Hydrogen leaves a titanium electrolyzer plate through three parallel grooves that end in a round duct. We need a roof over them, so that a rubber gasket can press there without sinking in.

Take the duct's centre as datum. The duct is 10.5 mm across. The grooves are 1.5 mm wide at 2.5 mm pitch, the middle one on the axis, and their floors lie 0.6 mm below the plate's face. Leave at least 0.25 mm of open height. Carbon paper covers the grooves from 30 mm out; the roof takes over from there to the duct. Seal grooves run 7.25 mm either side of the axis, so stay inside them. We'll mill the plate to suit your outline, and the top must finish flush.

The gasket presses at up to 4.5 MPa, in wet hydrogen at 80 °C. Quantity: 2,000 a year.

The roof can be at most 0.35 mm thick, so I use 0.3 mm foil, which leaves 0.3 mm for the gas. Over a 1.5 mm groove at 4.5 MPa it sees 4.5 x 1.5² / (2 x 0.3²) = 56 MPa, well below titanium's yield.

Titanium grade 2 matches the plate, so it can be welded to it without a second metal in the wet gas. The piece is a flat outline, laser-cut without tooling.

It is 10 mm wide. The outer grooves end 3.25 mm from the axis, so 1.75 mm remains on each side to rest on the plate and take spot welds. The length of 26.5 mm runs from the paper's edge to 3.5 mm from the duct's centre, and the duct's circle is cut out of that end. A square end stopping at the duct's nearest point would leave the outer grooves open for up to 1.1 mm. The corners are R1, so a round cutter can mill a matching seat.

The part in FreeCAD (millimetres):

```python
"""Feed cover. Foil that roofs the hydrogen grooves; one end follows the duct.

The origin is the middle of the foil's outline; the duct's centre lies at y = 16.75.
"""

import FreeCAD as App
import Part
from FreeCAD import Vector

WIDTH = 300
HOLE_D, HOLE_EDGE = 10.5, 15
RING_W = WIDTH - 2 * HOLE_EDGE
DUCT_Y = RING_W / 2
FIELD_W = 210
COVER_W = 10
COVER_L = 26.5
COVER_T = 0.3
COVER_R = 1
COVER_Y = (FIELD_W + COVER_L) / 2

cover = Part.makeBox(COVER_W, COVER_L, COVER_T, Vector(-COVER_W / 2, -COVER_L / 2, 0))
corners = [e for e in cover.Edges if e.BoundBox.ZLength > COVER_T / 2]
cover = cover.makeFillet(COVER_R, corners)

duct = Part.makeCylinder(HOLE_D / 2, COVER_T + 2, Vector(0, DUCT_Y - COVER_Y, -1))
cover = cover.cut(duct)

result = cover
Part.show(result)
```
